- Runs up and down two mast rails and carries the film carriage of a pallet wrapper.
- Datum: mast centreline, the centre of the rails' guide grooves, and the lower carriage bolts.
- Rails: 194 mm over their outer faces. Side grooves 26.4 mm wide and 12 mm deep; the rails end 31 mm behind the groove centre. Their inner faces stand 62 mm either side of the centreline, and their rear inner edges are bevelled by 16 mm at 45 degrees.
- Guides: 26 mm ball-bearing rollers on M6-tapped pins, and sliding pads on M6 screws, all in the grooves.
- Carriage: four M10 bolts, 64 mm either side, at heights 0 and 408 mm. Three M6 screw ends protrude at 443 mm, 80 and 20 mm left and 30 mm right of the centreline.
- Lift tongue: centred at 305 mm; it is lifted 44 mm ahead of the groove centre. Stop lugs: at −26 and 475 mm.
- Room ahead of the groove centre: 18 mm.
- Load: 412 N, 180 mm behind the grooves; 145 N sideways film pull.
- 400 a year.

The weight hangs behind the rails and the lift pulls ahead of them, which tries to tip the trolley: 412 N × (0.180 + 0.044) m = 92 Nm. Rollers far apart keep the forces small. At 489 mm apart, each end takes about 190 N.

A single channel of 4 mm S235 reaches round both rails. It is laser cut and bent twice, and its flat back takes carriage, tongue and lugs. It is 214 mm wide outside, which leaves 6 mm between each flange and the rail. The back clears the rails by 5 mm.

The flanges are 52 mm deep at the ends, where they hold four rollers and, just inside those, four screw-set pads. Between them nothing runs, so they narrow to 24 mm. Even if that waist alone took all 92 Nm, it would see about 72 MPa.

The back has 12.5 mm holes for M10 weld nuts and 8 mm holes that clear the three screw ends. The nuts are 8 mm high, more than the 5 mm gap, but they stand over the rails' bevels. Welded with their flats facing the flanges, they clear the bevels by 1.8 mm.

The part in CadQuery (millimetres):

```python
"""Trolley.

x to the rear, y to the right, z up. The brief's datum lies at x = 156, y = 0, z = 555.
"""

import cadquery as cq

SIDES = (-1, 1)
WELD_NUT_HOLE = {5: 7, 6: 8, 10: 12.5}
GROOVE_X = 156
TROLLEY_X, TROLLEY_T, TROLLEY_HALF, TROLLEY_LOW, TROLLEY_TOP = 196, 4, 107, 452, 1045
ROLLER_ZS, PAD_ZS = (526, 1015), (553, 975)
BOLT_Y = 64
BOLT_ZS = (555, 963)

ROLLER_SCREWS, PAD_SCREWS = ([(GROOVE_X, z) for z in zs] for zs in (ROLLER_ZS, PAD_ZS))
CARRIAGE_BOLTS = [(s * BOLT_Y, z) for s in SIDES for z in BOLT_ZS]
BRACKET_SCREWS = [(y, 998) for y in (-80, -20, 30)]

edge, waist = GROOVE_X - 12, TROLLEY_X - 24
height = TROLLEY_TOP - TROLLEY_LOW


def block(back, half, radius):
    """A full-height block from the front edge to the back, its rear corners rounded."""
    return (
        cq.Workplane("XY", origin=(edge, 0, TROLLEY_LOW))
        .box(back - edge, 2 * half, height, centered=(False, True, False))
        .edges("|Z and >X")
        .fillet(radius)
    )


# The bent sheet: a channel open to the front
channel = block(TROLLEY_X, TROLLEY_HALF, 2 * TROLLEY_T).cut(
    block(TROLLEY_X - TROLLEY_T, TROLLEY_HALF - TROLLEY_T, TROLLEY_T)
)

# The waist in both flanges
relief = (
    cq.Workplane("XZ")
    .polyline([(edge, 565), (waist, 640), (waist, 925), (edge, 960)])
    .close()
    .extrude(TROLLEY_HALF, both=True)
    .edges(cq.selectors.NearestToPointSelector((waist, 0, 640)))
    .fillet(150)
    .edges(cq.selectors.NearestToPointSelector((waist, 0, 925)))
    .fillet(40)
)

side = cq.Workplane("XZ", origin=(0, -TROLLEY_HALF, 0))
rear = cq.Workplane("YZ", origin=(TROLLEY_X, 0, 0))

trolley = (
    channel.cut(relief)
    .copyWorkplane(side)
    .pushPoints(ROLLER_SCREWS)
    .hole(6.6, 2 * TROLLEY_HALF)
    .copyWorkplane(side)
    .pushPoints(PAD_SCREWS)
    .hole(6, 2 * TROLLEY_HALF)
    .copyWorkplane(rear)
    .pushPoints(CARRIAGE_BOLTS)
    .hole(WELD_NUT_HOLE[10], TROLLEY_T)
    .copyWorkplane(rear)
    .pushPoints(BRACKET_SCREWS)
    .hole(8, TROLLEY_T)
)

result = trolley
```
